- One of two hangers that carry battery, computer and circuit boards under a robot's deck.
- X from the first deck screw, Y from the mid-plane, depth from the deck's underside.
- Deck screws: M4 from above at X 0, 163 and 325, Y 71.
- Battery: 6.2 kg, 115 high, sides at Y ±78, M5 feet at X 125 and 325, Y 58.
- Computer on rubber mounts: 0.75 kg, 65 high with them, M4 at X 8 and 84, Y 58.
- Two boards on M3 posts, outboard: 130 × 90 centred at X 255, 100 × 70 at X 120, both 77 deep, holes 5 mm from their edges.
- Leads cross inboard above the computer and above the battery.
- A shell slides on along four pegs, 4.2 mm, at X −8, 80, 210 and 330, 16 deep.
- Room: Y up to 87, depth up to 170.
- 50 a year, inside a sealed car.

The loads are small and the fixing points many, which suits folded sheet: 2 mm 5052, laser cut with all its holes and bent twice into a C, 356 mm long and 163 high. This alloy bends to a 2 mm inner radius without cracking.

The web stands with its outer face at Y 85, between the battery's side and the boards. The upper lip is 23 mm wide and takes clinch nuts for the deck's screws. The lower one is 43 mm, to reach under the feet at Y 58. Half the battery is 30 N at 26 mm from the web; if only 100 mm of lip carried it, the bending stress would be 12 MPa.

Boards and pegs use the same clinched posts, in 4.2 mm holes, so no loose nuts lie behind the web. Two windows with 10 mm corners let the leads through, 62 × 74 mm above the computer and 87 × 24 above the battery. Their edges get a protecting strip.

CAD program (build123d, mm):

```python
"""Board channel. The first deck screw is at X 100 and the deck's underside at Z 202; Z runs upward, and this hanger lies at negative Y."""

from build123d import *

UP, DOWN, FORE, AFT, FAR, NEAR = map(Vector, [(0, 0, 1), (0, 0, -1), (-1, 0, 0), (1, 0, 0), (0, 1, 0), (0, -1, 0)])
SIDES = (1, -1)
CLEAR = {3: 3.4, 4: 4.5, 5: 5.5, 6: 6.6}
TROLLEY_X = 143
TROLLEY_PITCH = 240
HITCH_Z = 102
DECK_Z = 210
LEDGE_Z = 190
SHELL_DROP = 2
DECK_T = 8
DECK_UNDER = DECK_Z - DECK_T
CONTROL_BOARD = (100, 70)
POWER_BOARD = (130, 90)
BOARD_EDGE = 5
TAG_X = TROLLEY_X + TROLLEY_PITCH / 2
CHANNEL_T, CHANNEL_X, CHANNEL_Y, CHANNEL_Z, CHANNEL_LIPS = 2, (84, 440), 85, 39, (62, 42)
CHANNEL_SCREW_X, CHANNEL_SCREW_Y = (100, TAG_X, 425), 71
PEG_X, PEG_D = (92, 180, 310, 430), 4.2  # the shell slides on these by its ledges
CABLE_WINDOWS = [((100, 162), (108, 182)), ((205, 292), (166, 190))]
BATTERY_X = 325
BATTERY_SCREWS = 100
FOOT_Y = 58
COMPUTER_X = 146
COMPUTER_FEET = 38
POWER_AT = (355, 125)
CONTROL_B_AT = (220, 125)


def facing(at, way, x=None):
    """The place of a round piece: its origin at a point, its Z along a way."""
    return Location(Plane(origin=at, z_dir=way, x_dir=x))


def corners(x, y, about=(0, 0)):
    return [(about[0] + i * x, about[1] + j * y) for i in SIDES for j in SIDES]


def polygon(points, plane=Plane.XY, radius=0):
    area = sum(a[0] * b[1] - b[0] * a[1] for a, b in zip(points, [*points[1:], points[0]]))
    with BuildSketch(plane) as sketch:
        Polygon(*(points if area > 0 else points[::-1]), align=None)
        if radius:
            fillet(sketch.vertices(), radius)
    return sketch.sketch


def rectangle(xs, ys, plane=Plane.XY, radius=0):
    return polygon([(xs[0], ys[0]), (xs[1], ys[0]), (xs[1], ys[1]), (xs[0], ys[1])], plane, radius)


def flank(y):
    """The plane across Y at y, with (x, z) on it."""
    return Plane.XZ.offset(-y)


def station(x):
    """The plane across X at x, with (y, z) on it."""
    return Plane.YZ.offset(x)


def turning(*steps):
    """Half section of a round piece about Z, from corners (diameter, z) or (diameter, z, chamfer)."""
    points, line = [Vector(s[0] / 2, s[1]) for s in steps], []
    for k, (point, step) in enumerate(zip(points, steps)):
        beside = points[k - 1], points[(k + 1) % len(points)]
        line += [point + (other - point).normalized() * step[2] for other in beside] if len(step) > 2 else [point]
    return polygon([(p.X, p.Y) for p in line], Plane.XZ)


def sink(points, out, *steps):
    """Holes whose mouths lie at points and face out; steps are (diameter, depth)."""
    with BuildPart(mode=Mode.PRIVATE) as tool:
        revolve(turning((0, 0), *[(d, -depth) for d, depth in steps], *[(0, -steps[-1][1])] * (steps[-1][0] > 0)), Axis.Z)
    with Locations(*[facing(p, out) for p in points]):
        add(tool.part, mode=Mode.SUBTRACT)


def drilled(points, out, d, depth):
    sink(points, out, (d, 0), (d, depth))


def board_screws(size, about=(0, 0)):
    return corners(size[0] / 2 - BOARD_EDGE, size[1] / 2 - BOARD_EDGE, about)


def channel_screws(z, sides=SIDES):
    return [(x, s * CHANNEL_SCREW_Y, z) for x in CHANNEL_SCREW_X for s in sides]


def pegs(y):
    return [(x, y, LEDGE_Z - SHELL_DROP - PEG_D / 2) for x in PEG_X]


def channel(side):
    """One of the two hangers that carry battery, computer and boards under the deck."""
    y, t = CHANNEL_Y, CHANNEL_T
    with BuildSketch(station(CHANNEL_X[0])) as section:
        for cut, mode in ((0, Mode.ADD), (t, Mode.SUBTRACT)):
            add(rectangle((cut - y, y - cut), (CHANNEL_Z + cut, DECK_UNDER - cut), radius=2 * t - cut), mode=mode)
        upper, lower = CHANNEL_LIPS
        add(polygon([(side * a, z) for a, z in ((lower, HITCH_Z), (lower, 0), (2 * y, 0), (2 * y, DECK_Z), (upper, DECK_Z), (upper, HITCH_Z))]), mode=Mode.INTERSECT)
    extrude(section.sketch, CHANNEL_X[1] - CHANNEL_X[0], dir=AFT)
    drilled(channel_screws(DECK_UNDER, [side]), UP, 5.4, t)
    drilled([(BATTERY_X + s * BATTERY_SCREWS, side * FOOT_Y, CHANNEL_Z) for s in SIDES], DOWN, CLEAR[5], t)
    drilled([(COMPUTER_X + s * COMPUTER_FEET, side * FOOT_Y, CHANNEL_Z) for s in SIDES], DOWN, CLEAR[4], t)
    drilled(pegs(side * y), FAR * side, PEG_D, t)
    for xs, zs in CABLE_WINDOWS:
        extrude(rectangle(xs, zs, flank(side * y), 10), t, dir=NEAR * side, mode=Mode.SUBTRACT)


def channel_standoffs():
    return board_screws(POWER_BOARD, POWER_AT) + board_screws(CONTROL_BOARD, CONTROL_B_AT)


with BuildPart() as sheet:
    channel(-1)
    drilled([(x, -CHANNEL_Y, z) for x, z in channel_standoffs()], NEAR, PEG_D, CHANNEL_T)

result = sheet.part
```
